Two fingers pull against this clear part of a syringe-shaped pen, which also closes the barrel and guides the plunger. Heights run rearward from the barrel's rim, 11.8 mm across with a 9.6 mm bore, in SAN. Inside the barrel an O-ring must be held down at −11.9 mm against about 50 N in a drop, and a 5.1 mm tube rises to −6.2 mm. The plunger is 5.4 mm across; its two barbs, 6.6 mm over all, must stop at 2.3 mm, and its thumb disc at 32.8 mm. Its latch is 2.2 mm wide. The catch reaches 3.65 mm from the axis and pulls rearward with 18 N at 10.1 mm on a face raked 20°. The button, 1.9 mm high, reaches 5.4 mm from the axis, and its front edge travels from 12.1 to 18.3 mm. The pen may be 24 mm wide, and 1,000,000 are made yearly.

SAN matches the barrel, so the spigot can be solvent-bonded over 5.5 mm with a gap of about 0.08 mm a side. Past the bond it runs on as a skirt to −11.9 mm and holds the O-ring down.

The part is injection moulded along its axis, parted at the flange. Two pins meet at 11.8 mm, where the bore is narrowest at 5.7 mm, and it opens 0.5° a side both ways. In front of 2.3 mm the bore steps out to 7 mm, and that shoulder stops the barbs.

The catch hooks in a groove that is closed to the outside and runs out at the front, so the lower pin can draw it. The skirt is notched 3.2 mm wide where the groove would leave about 0.6 mm of wall. A side slide forms the button's slot, 2.5 mm wide and 8.7 mm long. The oval flange is 20.2 × 12.6 mm, and its underside rises to leave 1.1 mm at the tips.

CAD program (CadQuery, mm):

```python
"""Housing."""

from math import radians, tan
import cadquery as cq

LENGTH, POINT_OUT = 128, 3.5
RETRACT = 5  # from the latched place back to the rear stop
DRAFT = 0.5
INSIDE_R = 0.3
BOND_PLAY = 0.15  # filled by a bodied solvent cement
REFILL_L = 98.2
SHOULDER_Z = 10.9
BARREL_L = 76.8
BARREL_REAR_D = 11.8
BARREL_BORE = 9.6
RING_Z = 63.4
RING_CORD = 2.5
GLAND_TOP = RING_Z + RING_CORD / 2 + 0.25  # the squeezed ring grows up to here, where the housing's skirt holds it down
SPIGOT_L = 5.5
SPIGOT_BORE = 7
SKIRT_END, SKIRT_STEP = BARREL_L - GLAND_TOP, 0.1  # past a step that ends the bond, the spigot runs on to the seal as a skirt
NOTCH_W = 3.2  # the skirt is open where the catch's groove would leave it too thin to fill
FLANGE_W, FLANGE_T, FLANGE_RIM, FLANGE_EDGE = 20.2, 2.3, 1.1, 0.3
FLANGE_DEPTH = 12.6
COLLAR_D, COLLAR_TOP, COLLAR_EDGE = 11.3, 3.8, 0.6
HOUSING_L, HOUSING_D, HOUSING_TOP_D, HOUSING_EDGE = 32.8, 9.15, 8.6, 1
GUIDE_D = 5.7  # at the slot's front end, where the bore is narrowest
SLOT_PLAY, SLOT_CORNER, GROOVE_PLAY = 0.3, 0.5, 0.1
ARM_W, BUTTON_Z, BUTTON_H = 2.2, 5, 1.9
BUTTON_Y = -5.4
BEND_R = 2.6
CATCH_H = 1.8
CATCH_GRIP = 0.8
RAKE = 20  # of the catch faces, so that the load draws the catch in
PLUNGER_L = 41
NECK_TOP = 38.2
WEB_T = 1.3
BARREL_AT = POINT_OUT + SHOULDER_Z
HOUSING_AT = BARREL_AT + BARREL_L
PLUNGER_AT = LENGTH - PLUNGER_L
LATCH_AT = REFILL_L + WEB_T
OVERTRAVEL = round(PLUNGER_AT + NECK_TOP - HOUSING_AT - HOUSING_L, 1)
CATCH_Z = LATCH_AT + CATCH_H - HOUSING_AT
SLOT_Z = LATCH_AT + BUTTON_Z - OVERTRAVEL - SLOT_PLAY - HOUSING_AT
SLOT_L = BUTTON_H + OVERTRAVEL + RETRACT + 2 * SLOT_PLAY


def drafted(length, draft=DRAFT):
    """What a radius changes over this length of draft."""
    return length * tan(radians(draft))


def guide_r(z):
    """The housing's bore."""
    return GUIDE_D / 2 + drafted(abs(z - SLOT_Z))


def catch_face(z):
    """The raked plane in which catch and housing meet, at height z on the front leg's face."""
    return cq.Plane.XY(origin=(0, -BEND_R, z)).rotated((-RAKE, 0, 0))


def slot_room():
    """The housing's slot, in which the button travels."""
    return (
        cq.Workplane("XZ", origin=(0, 0, SLOT_Z + SLOT_L / 2))
        .rect(ARM_W + SLOT_PLAY, SLOT_L)
        .extrude(-BUTTON_Y)
        .edges("|Y")
        .fillet(SLOT_CORNER)
    )


def bore_room():
    """The housing's bore: its shoulder stops the plunger's barbs, and the end of a blind groove holds the catch."""
    width, depth = ARM_W + SLOT_PLAY, GUIDE_D / 2 + CATCH_GRIP + GROOVE_PLAY
    length = SLOT_Z + SKIRT_END
    spread = drafted(length)
    top = cq.Sketch().rect(width, depth).vertices().fillet(SLOT_CORNER)
    bottom = (
        cq.Sketch()
        .rect(width + 2 * spread, depth + 2 * spread)
        .vertices()
        .fillet(SLOT_CORNER + spread)
    )
    groove = (
        cq.Workplane("XY", origin=(0, -depth / 2, SLOT_Z))
        .placeSketch(top, bottom.moved(cq.Location(cq.Vector(0, 0, -length))))
        .loft()
        .cut(cq.Workplane(catch_face(CATCH_Z)).rect(10, 10).extrude(10))
    )
    guide = (
        cq.Workplane("XZ")
        .polyline([
            (0, -SKIRT_END),
            (SPIGOT_BORE / 2 + drafted(SKIRT_END + FLANGE_T), -SKIRT_END),
            (SPIGOT_BORE / 2, FLANGE_T),
            (guide_r(FLANGE_T), FLANGE_T),
            (GUIDE_D / 2, SLOT_Z),
            (guide_r(HOUSING_L), HOUSING_L),
            (0, HOUSING_L),
        ])
        .close()
        .revolve(360, (0, 0, 0), (0, 1, 0))
    )
    return guide.union(groove)


spigot_r = (BARREL_BORE - BOND_PLAY) / 2
skirt_r = spigot_r - SKIRT_STEP
collar_r = COLLAR_D / 2 - 2 * drafted(COLLAR_TOP - FLANGE_T)

# finger flange
flange = (
    cq.Workplane("XY")
    .ellipse(FLANGE_W / 2, FLANGE_DEPTH / 2)
    .extrude(FLANGE_T)
    .faces(">Z")
    .edges()
    .fillet(FLANGE_EDGE)
)
# its underside rises toward the tips
underside = (
    cq.Workplane("XZ")
    .polyline([
        (BARREL_REAR_D / 2, 0),
        (FLANGE_W / 2 + 0.1, 0),
        (FLANGE_W / 2 + 0.1, FLANGE_T - FLANGE_RIM),
    ])
    .close()
    .revolve(360, (0, 0, 0), (0, 1, 0))
)

# skirt, spigot, collar and tube
profile = (
    cq.Sketch()
    .polygon([
        (0, -SKIRT_END),
        (skirt_r - drafted(SKIRT_END), -SKIRT_END),
        (skirt_r - drafted(SPIGOT_L), -SPIGOT_L),
        (spigot_r - drafted(SPIGOT_L), -SPIGOT_L),
        (spigot_r, 0),
        (COLLAR_D / 2, FLANGE_T),
        (collar_r, COLLAR_TOP),
        (HOUSING_D / 2, COLLAR_TOP),
        (HOUSING_TOP_D / 2, HOUSING_L),
        (0, HOUSING_L),
        (0, -SKIRT_END),
    ])
    .vertices(cq.selectors.NearestToPointSelector((HOUSING_TOP_D / 2, HOUSING_L, 0)))
    .fillet(HOUSING_EDGE)
    .reset()
    .vertices(cq.selectors.NearestToPointSelector((collar_r, COLLAR_TOP, 0)))
    .fillet(COLLAR_EDGE)
    .reset()
    .vertices(cq.selectors.NearestToPointSelector((HOUSING_D / 2, COLLAR_TOP, 0)))
    .fillet(INSIDE_R)
    .reset()
)
body = cq.Workplane("XZ").placeSketch(profile).revolve(360, (0, 0, 0), (0, 1, 0))

# the skirt's notch
notch_top_w = NOTCH_W - 2 * drafted(SKIRT_END - SPIGOT_L, 2 * DRAFT)
notch = (
    cq.Workplane("XZ")
    .polyline([
        (-NOTCH_W / 2, -SKIRT_END),
        (NOTCH_W / 2, -SKIRT_END),
        (notch_top_w / 2, -SPIGOT_L),
        (-notch_top_w / 2, -SPIGOT_L),
    ])
    .close()
    .extrude(BARREL_BORE / 2)
)

result = (
    flange.cut(underside)
    .union(body)
    .cut(bore_room())
    .cut(slot_room())
    .cut(notch)
)
```
